This part closes the left shoulder block of a toy robot from behind, once the arm is in place; 100,000 are needed a year.

Datum: the arm hinge's centre, in millimetres; x outward along the swing axis, y back along the hinge, z up.
- The front half ends at y 0. Its hinge pivot, 4.3 thick at the tip, reaches y 5.35 and takes a 2 × 12 screw in a 12 deep hole, the first 5 of it clear. A dowel, 2.2 thick and 2.2 long, stands on it at x −7.
- The upper arm is 9.5 wide about y 0, with sides at x −4.3 and 3.7. A rubber ring in front pushes it back against this part. It swings out from 10° to 100°.
- The chest's face is at x −6.5. The block turns in its 8.9 bore, 3 long, on a rubber ring of 1.2 cord, 7 inside.
- The screw's head, 3.8 by 1.7, must not stand out.
- A child may pull the arm with 70 N.

The half has three jobs: hold the free end of the pivot, give the arm a face to rub on, and complete the peg that turns in the chest.

A pad at y 4.75 bears directly on the arm, so the ring's push from the other side keeps the joint free of rattle. A seat 0.6 mm deep in the pad takes the pivot's tip with 0.1 mm of play, so the pivot is held at both ends under the pull. The screw's head sits at the bottom of a 4.2 mm well, on a floor 1.3 mm thick; 5.5 mm of its thread is left to bite past the clear part of the hole.

The half peg has a 7 mm groove for the ring and an 11 mm flange that can't pass the bore. A hole in its root fits the dowel, so the two halves of the groove line up. ABS is moulded with 1.3 mm walls and 1.7 mm at the peg, where the pull comes in.

CAD program (build123d, mm):

```python
"""Shoulder rear left."""

import math
from bisect import bisect_left
from functools import cache
from itertools import accumulate
from build123d import *

DRAFT = 1
PIN_DRAFT = 0.8
ARM_WALL, ARM_END_WALL = 1.3, 1.7  # the second at the shoulder, where the peg pulls
PLAY = 0.1
RUNNING = 0.2
RING_GROOVE, RING_GLAND = 1.7, 0.95  # width of the peg's groove, in which the rubber ring lies greased, and the room from its floor to the chest's bore, which squeezes the ring by 21 %
CLEAR_D = 2.2
WELL_D, WELL_TUBE_D, WELL_FLOOR = 4.2, 6.4, 1.3
BLOCK = ((-1.5, 0, 0), (11, 11, 9, 8.4, 10.6, 10.6), (1.9, 2.6), (3.4, 3.4), (3.2, 3.2), (3.2, 3.2), 0)
BLOCK_BACK = -6.5
PEG_D, PEG_L, PEG_FLANGE_D, PEG_FLANGE_T, PEG_BORE = 7, 3, 11, 1.3, 4.4  # the first in the ring's groove
DOWEL_X, DOWEL_D, DOWEL_L = -7, 2.2, 2.2  # in the peg's root; it clocks the block's halves
ARM_W = 9.5
ARM_INNER = -4.3
ARM_OUTER = 3.7
CHEEK_MARK_D = 7
CHEEK_RIB_T, CHEEK_RIB_SINK = 1, 0.4  # crossed ribs that brace the pivot's boss
HINGE_D = 4.6
PIVOT_SINK = 0.6
HINGE_SCREW = (0, ARM_W / 2 + PIVOT_SINK, 0)
HINGE_RANGE = (10, 100)
X, Y, Z = Vector(1, 0, 0), Vector(0, 1, 0), Vector(0, 0, 1)
CUT = Mode.SUBTRACT


@cache
def pebble(form, inset=0.0, at=Plane.XY):
    """A sculpted body, lofted through evenly spaced sections; inset gives the same body so far under its skin."""
    centre, radii, plan, side_fall, front_fall, back_fall, lean = form
    left, right, front, back, down, up = (r - inset for r in radii)

    def level(t):
        return t * (up if t > 0 else down), *((1 - abs(t) ** n[t > 0]) ** (1 / n[t > 0]) for n in (side_fall, front_fall, back_fall))

    fine = [v for k in range(1, 1000) if min((v := level(math.sin(math.pi / 2 * math.sin(math.pi * (k / 1000 - 0.5)))))[1:]) > 0.22]
    reach = (1, (left + right) * 0.35, front / 2, back / 2)
    run = [0, *accumulate(math.hypot(*(r * (q - p) for r, p, q in zip(reach, a, b))) for a, b in zip(fine, fine[1:]))]
    sections = []
    for k in range(25):
        z, wide, fore, aft = fine[min(bisect_left(run, run[-1] * k / 24), len(fine) - 1)]
        points = []
        for j in range(3, 31):
            c, s = math.cos(j * math.tau / 28), math.sin(j * math.tau / 28)
            r = (abs(c) ** plan[s > 0] + abs(s) ** plan[s > 0]) ** (-1 / plan[s > 0])
            y = r * s * (back * aft if s > 0 else front * fore)
            points.append(at.from_local_coords(Vector(centre) + (r * c * (right if c > 0 else left) * wide - lean * y, y, z)))
        sections.append(Wire([Edge.make_spline(points, periodic=True, parameters=list(range(29)))]))
    return Solid.make_loft(sections)


def outline(corners, grow=0.0):
    """A polygon of (x, y) or (x, y, corner radius), its sides moved outward by grow."""
    points = [Vector(*c[:2]) for c in corners]
    sides = [(b - a).normalized() for a, b in zip(points, points[1:] + points[:1])]
    hand = math.copysign(1, sum(a.cross(b).Z for a, b in zip(points, points[1:] + points[:1])))
    moved = [p + (a + b).cross(Z) * (hand * grow / (1 + a.dot(b))) for p, a, b in zip(points, sides[-1:] + sides, sides)]
    with BuildSketch() as sketch:
        Polygon(*moved[::int(hand)], align=None)
        for corner, point, a, b in zip(corners, moved, sides[-1:] + sides, sides):
            if corner[2:] and corner[2] and (radius := corner[2] + grow * math.copysign(1, hand * a.cross(b).Z)) > 0.1:
                fillet(sketch.vertices().sort_by_distance(point)[0], radius)
    return sketch.sketch


def oblong(x0, x1, y0, y1, radius=0):
    return [(x0, y0, radius), (x1, y0, radius), (x1, y1, radius), (x0, y1, radius)]


def prism(plane, sketch, length, taper=0, both=False):
    """A sketch drawn out from a plane; with a positive taper it narrows on the way, with a negative one it widens."""
    with BuildPart() as body:
        with BuildSketch():
            add(sketch)
        extrude(amount=abs(length), both=both and not taper)
        if taper:
            draft(body.faces().filter_by(Plane.XY, reverse=True), Plane.XY, taper)
        if length < 0 or both and taper:
            mirror(about=Plane.XY, mode=Mode.ADD if both else Mode.REPLACE)
    return plane.location * body.part


def slab(plane, corners, depth=40, taper=DRAFT, grow=0.0):
    """An outline on a parting plane, drawn out to both sides with draft."""
    return prism(plane, outline(corners, grow), depth, taper, both=True)


def rod(start, way, d, length, taper=0.0):
    """A round boss or pin of diameter d at its start, which widens by its draft."""
    plane = Plane(Vector(start), z_dir=way)
    if not taper:
        return Solid.make_cylinder(d / 2, length, plane)
    return Solid.make_cone(d / 2, d / 2 + length * math.tan(math.radians(taper)), length, plane)


def turned(corners, at=Plane.XY):
    """A profile of (radius, height) revolved about the plane's normal."""
    with BuildPart() as body:
        with BuildSketch(Plane.XZ):
            add(outline(corners))
        revolve(axis=Axis.Z)
    return at.location * body.part


def beyond(plane, past=0.0):
    """All that lies further than past along the plane's normal."""
    return Solid.make_box(400, 400, 200, Plane(plane.from_local_coords((-200, -200, past)), plane.x_dir, plane.z_dir))


def ring_peg(d, length, flange_d, flange_t, root):
    """A peg that turns in a wall of that length, from z = 0 up: a land, the groove of diameter d for its ring, and a flange with a cone for the ring to slide over."""
    land, flange, neck = d / 2 + RING_GLAND - RUNNING / 2, flange_d / 2, length + PLAY
    return [(0, -root), (land, -root), (land, neck - RING_GROOVE), (d / 2, neck - RING_GROOVE + 0.03), (d / 2, neck), (flange - 0.25, neck + 0.04), (flange, neck + 0.25),
            (flange, neck + flange_t - 0.5), (flange - 1.2, neck + flange_t), (0, neck + flange_t + 0.1)]


def well(joint, way, length=30):
    return rod(Vector(joint) + way * WELL_FLOOR, way, WELL_D, length, PIN_DRAFT) + rod(Vector(joint) - way, way, CLEAR_D, 3)


REAR_SEAM = Plane((0, 0, 0), X, -Y)


@cache
def block_body(inset):
    return pebble(BLOCK, inset, Plane.XZ) & slab(Plane.XZ, oblong(BLOCK_BACK + inset * ARM_END_WALL / ARM_WALL, 15, -15, 15), 15)


def on_arm(x, z, out):
    """A point of the upper arm, in the shoulder block's x and z, with the arm out by that angle."""
    c, s = math.cos(math.radians(out)), math.sin(math.radians(out))
    return x * c - z * s, x * s + z * c


def swing_peg():
    return turned(ring_peg(PEG_D, PEG_L, PEG_FLANGE_D, PEG_FLANGE_T, 0.6), Plane((BLOCK_BACK, 0, 0), Z, -X))


def peg_hollow():
    return rod((BLOCK_BACK - PEG_L + 0.5, 0, 0), -X, PEG_BORE, 10)


def dowel(grow=0.0):
    r, end = (DOWEL_D + grow) / 2, DOWEL_L + 4 * grow
    return turned([(0, -0.5), (r, -0.5), (r - 0.03, end - 0.4), (r - 0.35, end), (0, end)], Plane((DOWEL_X, 0, 0), X, Y))


def hinge_pivot(grow=0.0):
    return rod((0, -ARM_W / 2 - 2, 0), Y, HINGE_D + 0.04 + grow, ARM_W + 2 + PIVOT_SINK, -PIN_DRAFT)


def arm_slot():
    """Its ends are the stops of the arm hinge."""
    low, high = HINGE_RANGE
    return slab(Plane.XZ, [on_arm(ARM_INNER, -14, low), (14, -14), on_arm(ARM_OUTER, -14, high), on_arm(ARM_OUTER, -3, high), on_arm(ARM_INNER, -3, low)], ARM_W / 2 + 0.15, PIN_DRAFT)


def block_half(seam, pad):
    with BuildPart() as half:
        add(block_body(0))
        add(swing_peg())
        add(beyond(seam), mode=CUT)
        add(block_body(ARM_WALL), mode=CUT)
        add(peg_hollow(), mode=CUT)
        add(arm_slot(), mode=CUT)
        add(rod(-seam.z_dir * pad, -seam.z_dir, WELL_TUBE_D, 8, DRAFT) & block_body(ARM_WALL - 0.4))
        for way in (X, Z):
            rib = outline(oblong(-12, 12, -CHEEK_RIB_T / 2, CHEEK_RIB_T / 2))
            add(prism(Plane(-seam.z_dir * (pad + CHEEK_RIB_SINK), way, -seam.z_dir), rib, 6, -DRAFT) & block_body(ARM_WALL - 0.4))
        ring = rod(-seam.z_dir * 8, -seam.z_dir, CHEEK_MARK_D + 0.5, 4) - rod(-seam.z_dir * 8, -seam.z_dir, CHEEK_MARK_D - 0.5, 4)
        add(ring - pebble(BLOCK, 0.25, Plane.XZ), mode=CUT)
    return half.part


@cache
def make_shoulder_rear_left():
    with BuildPart() as half:
        add(block_half(REAR_SEAM, ARM_W / 2))
        add(hinge_pivot(PLAY), mode=CUT)
        add(well(HINGE_SCREW, Y), mode=CUT)
        add(dowel(PLAY), mode=CUT)
    return half.part


result = make_shoulder_rear_left()
```
